Two identical pistons face each other in a 41 mm bore and turn a pinion between them; 20,000 a year. Distances run along the bore from the pinion's axis, with the valve closed. The pinion has 18 teeth of module 1.25 at 20 degrees, 24.1 mm over the tips and 15 mm long, with 19 mm necks on both sides; a tooth points at each rack. Travel is 17.7 mm outward plus 0.39 mm at each end. An end cap stops the rim at 43 mm and leaves room for a 22 mm boss 9.5 mm beyond it. Inward, the pistons must stop each other. Each carries a 36.5 x 2.5 mm O-ring, a split guide band 2.5 mm wide and 1.4 mm thick, and a pad with two 3.1 mm pegs 6 mm apart, seated 18.8 mm off the bore's axis at -10.2 mm. Air pushes with 792 N normally and 1,320 N at most.

Head and rack are one A380 die casting, teeth included, since cutting 20,000 racks a year is the slow way. Only the head's outside and grooves are turned, gripped by a hollow 22 mm boss.

The head is 40.2 mm across, 0.4 mm clear of the bore all round, so only band, pad and O-ring touch the wall. The ring's groove is 36.6 mm at its root, for 12% squeeze.

The rack pushes 11.25 mm off axis, so at the start of opening it tips toward the pinion. Cheeks beside the teeth meet the pinion's necks after 0.1 mm, before the teeth can wedge, and sweep into the head as gussets with a 9 mm radius.

The rack's tapered tip enters a pocket in the other piston and lands on its floor 0.39 mm of travel past closed. That is the inward stop, with no extra piece. The tooth gaps are rounded by 0.75 mm, because their roots are the most stressed places.

CAD program (CadQuery, mm):

```python
"""Piston."""

from math import pi, radians, tan
import cadquery as cq

LENGTH = 84
END = LENGTH / 2
BORE = 41
MODULE = 1.25
TEETH = 18
PRESSURE_ANGLE = 20
SWING = 90
TOPPING, GAP_ROUND = 0.45, 0.75  # the pinion's tips are ground down, so that the rack's gaps are shallow and well rounded
OVERTRAVEL = 2  # degrees at each stop, so that play and tolerances leave the valve its whole quarter turn
PITCH_R, PITCH = MODULE * TEETH / 2, pi * MODULE
TIP_R = PITCH_R + MODULE - TOPPING
RACK_TOP, RACK_ROOT = PITCH_R - MODULE, TIP_R + 0.25 * MODULE
STROKE, OVERRUN = PITCH_R * radians(SWING), PITCH_R * radians(OVERTRAVEL)
PISTON_RING = (36.5, 2.5, 0.12)
GROOVE_WIDE = 1.3
BAND_T = 1.4
BAND_W = 2.5
PLAY = 0.2
NECK_D = 19
STOP_DEPTH = 1
HEAD_D, HEAD_IN, HEAD_OUT, BAND_AT, RING_AT = 40.2, 14.8, END + STOP_DEPTH - STROKE - OVERRUN, 17.8, 21.8
BOSS_D, BOSS_BORE, BOSS_H, WEB, RIM_BORE = 22, 15, 9, 4, 30  # the boss is gripped for turning
RACK_W, TOOTH_W, RACK_R, RACK_BACK, RACK_TIP, RACK_GAPS = 30, 18.2, 19.8, 18.8, 19.5, range(-5, 3)
CHEEK_X = (NECK_D + PLAY) / 2  # the cheeks run on the pinion's necks, and keep the rack out of tight mesh
GUSSET_END, GUSSET_LOW, GUSSET_HIGH, GUSSET_ROUND = -7.5, 10.2, 12.5, 9
NOSE_AT, NOSE_R, NOSE_ANGLE, NOSE_PLAY, CUP_WALL = -14, 17.7, 10, 0.45, 3.5
CUP_FLOOR = RACK_TIP + 2 * OVERRUN  # the other rack's nose lands on it and ends the closing stroke
RACK_PAD_AT = -10.2
PEG_D = 3
PEG_L = 2
PEG_PITCH = 6
CAST_DRAFT, FACE_DRAFT, CAST_FILLET, ROOT_ROUND = 3, 1, 0.8, 1.5


def slope(angle):
    return tan(radians(angle))


def rounded_outline(corners):
    """A face through corners (u, v) or (u, v, radius)."""
    points = [c[:2] for c in corners]
    outline = cq.Sketch().polygon(points + points[:1])
    for u, v, *radius in corners:
        if radius:
            outline = outline.reset().vertices(cq.selectors.NearestToPointSelector((u, v))).fillet(radius[0])
    return outline.reset()


def turned(corners):
    """A round solid about Z from its half section (r, z) or (r, z, radius)."""
    return cq.Workplane("XZ").placeSketch(rounded_outline(corners)).revolve(360, (0, 0, 0), (0, 1, 0))


def tube(outer, inner, low, high):
    return turned([(inner / 2, low), (outer / 2, low), (outer / 2, high), (inner / 2, high)])


def ring_groove(seat, ring, at):
    """Root diameter and flanks of the groove for an O-ring that seals in this seat."""
    width = round(GROOVE_WIDE * ring[1], 1)
    return seat - 2 * (1 - ring[2]) * ring[1], at - width / 2, at + width / 2


def band_groove(seat, at):
    """Root diameter and flanks of the groove for a band that runs in this seat."""
    return seat - PLAY - 2 * BAND_T, at - (BAND_W + PLAY) / 2, at + (BAND_W + PLAY) / 2


PISTON_GROOVES = [band_groove(BORE, BAND_AT), ring_groove(BORE, PISTON_RING, RING_AT)]


def tapering(x, width, length, angle):
    """A section that starts at x and narrows toward +X by this angle a side."""
    near, far = width / 2, width / 2 - length * slope(angle)
    return [(x, -near), (x + length, -far), (x + length, far), (x, near)]


def before_head():
    """All that lies before the head's inner face, which falls away to both sides of the die's parting."""
    edge = HEAD_IN + 2 * BORE * slope(FACE_DRAFT)
    return (
        cq.Workplane("XZ", origin=(0, 2 * BORE, 0))
        .polyline([(CHEEK_X - 2 * BORE, -BORE), (CHEEK_X + 2 * BORE, -BORE), (CHEEK_X + 2 * BORE, edge), (CHEEK_X, HEAD_IN), (CHEEK_X - 2 * BORE, edge)])
        .close()
        .extrude(4 * BORE)
    )


def nose_cup():
    """The pocket in the head that the other piston's nose enters."""
    edge = CAST_FILLET - CHEEK_X
    side = (
        cq.Workplane("XZ", origin=(0, BORE, 0))
        .polyline([(-BORE, 0), (edge + CUP_FLOOR * slope(CAST_DRAFT), 0), (edge, CUP_FLOOR), (-BORE, CUP_FLOOR)])
        .close()
        .extrude(2 * BORE)
    )
    return (
        cq.Workplane("XY", origin=(0, 0, -NOSE_AT))
        .circle(NOSE_R + NOSE_PLAY)
        .extrude(CUP_FLOOR + NOSE_AT, taper=NOSE_ANGLE)
        .intersect(side)
        .edges("not <Z")
        .fillet(CAST_FILLET)
    )


def rack_blank():
    """The rack without its teeth. It sweeps round the pinion's necks into a gusset on the head, and the nose is tapered."""
    side, top = RACK_W / 2, HEAD_IN + 1
    half = [(RACK_BACK, side - (RACK_BACK - CHEEK_X) * slope(CAST_DRAFT)), (CHEEK_X, side), (GUSSET_END, side - (CHEEK_X - GUSSET_END) * slope(FACE_DRAFT), 2)]
    profile = rounded_outline([(RACK_BACK, -RACK_TIP), (RACK_BACK, top), (-BORE / 2, top), (-BORE / 2, GUSSET_HIGH),
                               (CHEEK_X, GUSSET_LOW, GUSSET_ROUND), (CHEEK_X, -RACK_TIP)])
    plan = rounded_outline([(x, -y, *r) for x, y, *r in reversed(half)] + half)
    nose = turned([(0, -RACK_TIP), (NOSE_R - (RACK_TIP + NOSE_AT) * slope(NOSE_ANGLE), -RACK_TIP, CAST_FILLET), (NOSE_R, NOSE_AT, NOSE_PLAY),
                   (RACK_R, NOSE_AT + PLAY), (RACK_R, top), (0, top)])
    return (
        cq.Workplane("XZ", origin=(0, RACK_W, 0))
        .placeSketch(profile)
        .extrude(2 * RACK_W)
        .intersect(cq.Workplane("XY", origin=(0, 0, -RACK_TIP)).placeSketch(plan).extrude(2 * RACK_TIP))
        .intersect(nose)
    )


def rack_rooms():
    """The channel between the cheeks, and the gaps between the teeth at its floor."""
    gap_plan = (
        cq.Workplane("XY", origin=(0, 0, -PITCH))
        .polyline(tapering(RACK_TOP, TOOTH_W, RACK_BACK - RACK_TOP, CAST_DRAFT))
        .close()
        .extrude(2 * PITCH)
    )
    gap = (
        cq.Workplane("XZ", origin=(0, TOOTH_W, 0))
        .polyline(tapering(RACK_TOP, PITCH / 2 + 2 * MODULE * slope(PRESSURE_ANGLE), RACK_ROOT - RACK_TOP, PRESSURE_ANGLE))
        .close()
        .extrude(2 * TOOTH_W)
        .intersect(gap_plan)
        .edges("not <X")
        .fillet(GAP_ROUND)
    )
    rise, ceiling = BORE * slope(FACE_DRAFT), HEAD_IN - CAST_FILLET
    profile = rounded_outline([(RACK_TOP, -BORE), (RACK_TOP, ceiling, 2 * ROOT_ROUND), (RACK_TOP - BORE, ceiling + rise), (RACK_TOP - BORE, -BORE)])
    plan = (
        cq.Workplane("XY", origin=(0, 0, -BORE))
        .polyline(tapering(RACK_TOP - BORE, TOOTH_W + 2 * (CAST_FILLET + rise), BORE, FACE_DRAFT))
        .close()
        .extrude(2 * BORE)
    )
    rooms = (
        cq.Workplane("XZ", origin=(0, RACK_W, 0))
        .placeSketch(profile)
        .extrude(2 * RACK_W)
        .intersect(plan)
        .edges()
        .filter(lambda edge: edge.Center().x > RACK_TOP - BORE + 1 and edge.Center().z > 1 - BORE and abs(edge.Center().y) > 1)
        .fillet(CAST_FILLET)
    )
    for n in RACK_GAPS:
        rooms = rooms.union(gap.translate((0, 0, PITCH * n)))
    return rooms


draft, boss_top, floor = slope(CAST_DRAFT), HEAD_OUT + BOSS_H, HEAD_IN + WEB
# The head is cored out round the boss, except behind the cup
lean = (HEAD_OUT - floor) * draft
wall = CUP_WALL - CHEEK_X
beside_cup = (
    cq.Workplane("XZ", origin=(0, BORE, 0))
    .polyline([(wall, floor), (BORE, floor), (BORE, floor + BOSS_H), (wall - BOSS_H * draft, floor + BOSS_H)])
    .close()
    .extrude(2 * BORE)
)
coring = (
    turned([(BOSS_D / 2 + lean, floor), (RIM_BORE / 2 - lean, floor), (RIM_BORE / 2, HEAD_OUT), (BOSS_D / 2, HEAD_OUT)])
    .intersect(beside_cup)
    .edges("not >Z")
    .fillet(ROOT_ROUND)
)

# The rack's root on the head's inner face is rounded
piston = (
    cq.Workplane("XY")
    .circle(BORE)
    .extrude(HEAD_OUT)
    .cut(before_head())
    .union(rack_blank())
    .edges(cq.selectors.BoxSelector((GUSSET_END - 1, -RACK_W / 2, HEAD_IN), (RACK_BACK + 1, RACK_W / 2, HEAD_IN + 1)))
    .fillet(ROOT_ROUND)
    .intersect(cq.Workplane("XY", origin=(0, 0, -HEAD_OUT)).circle(HEAD_D / 2).extrude(2 * HEAD_OUT))
    .cut(rack_rooms())
    .cut(nose_cup())
    .cut(coring)
    .union(turned([(0, HEAD_OUT), (BOSS_D / 2, HEAD_OUT), (BOSS_D / 2 - BOSS_H * draft / 2, boss_top, CAST_FILLET), (0, boss_top)]))
    .cut(turned([(0, floor), (BOSS_BORE / 2 - (boss_top - floor) * draft, floor, ROOT_ROUND), (BOSS_BORE / 2, boss_top), (0, boss_top)]))
)
pegs = (
    cq.Workplane("YZ", origin=(RACK_BACK, 0, RACK_PAD_AT))
    .rarray(PEG_PITCH, 1, 2, 1)
    .circle(PEG_D / 2)
    .extrude(-(PEG_L + PLAY))
)
piston = piston.cut(pegs)
for groove in PISTON_GROOVES:
    piston = piston.cut(tube(BORE, *groove))

result = piston
```
